Design the small gear on the motor shaft of a model servo. It starts the reduction, 5.3 to 1, into a brass wheel with 53 teeth: module 0.3, 20 degree pressure angle, profile shift -0.3, axis 9.45 mm away.

Measured from the motor's front face, the wheel's teeth lie between 3.3 and 4.5 mm. The shaft is 1.5 mm in diameter, knurled, and ends at 4.8 mm. A boss on the motor takes up the first 1.2 mm. The gear turns inside a plastic hood with a hole 4.6 mm across and a roof at 5.3 mm.

The motor runs at up to 17,400 rpm and stalls at 10.4 mN m, reversing often. Everything runs in light grease. 200,000 a year; our finest hob is module 0.3.

A ratio of 5.3 against 53 teeth asks for 10 teeth, and module 0.3 is within reach of the hobs. Ten teeth at 20 degrees would be badly undercut, so I give them a profile shift of +0.3. The wheel already has -0.3, so the centres stay at 9.45 mm. The tips come to 3.78 mm, clear of the 4.6 mm hood.

At stall the teeth carry 10.4 / 1.5 = 7 N, which brass C360 bears easily. It is turned from bar, drilled and hobbed.

The wheel uses only 1.2 mm of face, but I make the pinion 3 mm long for its grip on the shaft. It ends flush with the shaft and stays 0.6 mm off the motor's boss. The bore is 1.45 mm, pressed over the 1.5 mm knurl, with chamfered mouths. Between bore and tooth roots 0.49 mm of brass remains. Each tooth is thinned by 0.03 mm for running play.

CAD program (CadQuery, mm):

```python
"""Motor pinion. Its end toward the motor lies on z = 0, which is 1.8 mm from the motor's front face; +z points away from the motor."""

import math
import cadquery as cq

GEAR_CHAMFER = 0.1
PRESSURE_ANGLE, SHIFT = 20, 0.3
FAST = 0.03
MODULE, COUNT, FACE = 0.3, 10, 3.0

TIP_D = MODULE * (COUNT + 2 + 2 * SHIFT)
ROOT_D = MODULE * (COUNT - 2.5 + 2 * SHIFT)
MOTOR_PINION_BORE_D = 1.45


def polar(radius, angle):
    return radius * math.cos(angle), radius * math.sin(angle)


def half_tooth(radius):
    """Half the angle that an involute tooth takes at that radius."""
    alpha, pitch_r = math.radians(PRESSURE_ANGLE), MODULE * COUNT / 2
    thickness = MODULE * (math.pi / 2 + 2 * SHIFT * math.tan(alpha)) - FAST
    roll = math.acos(min(pitch_r * math.cos(alpha) / radius, 1))
    return thickness / 2 / pitch_r + (math.tan(alpha) - alpha) - (math.tan(roll) - roll)


def tooth_gap():
    """The first gap that the hob cuts; a tooth stands on +x."""
    root, tip = ROOT_D / 2, TIP_D / 2 + 0.02
    base = MODULE * COUNT / 2 * math.cos(math.radians(PRESSURE_ANGLE))
    pitch = 2 * math.pi / COUNT
    radii = (root, base, (base + tip) / 2, tip)
    left = [polar(r, half_tooth(r)) for r in radii]
    right = [polar(r, pitch - half_tooth(r)) for r in radii]
    return (
        cq.Workplane("XY")
        .moveTo(*left[0])
        .threePointArc(polar(root, pitch / 2), right[0])
        .lineTo(*right[1])
        .threePointArc(right[2], right[3])
        .lineTo(*polar(tip + MODULE, pitch / 2))
        .lineTo(*left[3])
        .threePointArc(left[2], left[1])
        .close()
        .extrude(FACE)
    )


def disc_blank():
    """Outside of the gear blank, as (radius, z), with its chamfered ends."""
    c, tip_r = GEAR_CHAMFER, TIP_D / 2
    return [(tip_r - c, 0), (tip_r, c), (tip_r, FACE - c), (tip_r - c, FACE)]


bore_r = MOTOR_PINION_BORE_D / 2
gear = (
    cq.Workplane("XZ")
    .polyline([(bore_r, 0), *disc_blank(), (bore_r, FACE)])
    .close()
    .revolve(360, (0, 0, 0), (0, 1, 0))
    .edges(cq.selectors.RadiusNthSelector(0))
    .chamfer(GEAR_CHAMFER)
)

gap = tooth_gap()
for k in range(COUNT):
    gear = gear.cut(gap.rotate((0, 0, 0), (0, 0, 1), k * 360 / COUNT))

result = gear
```
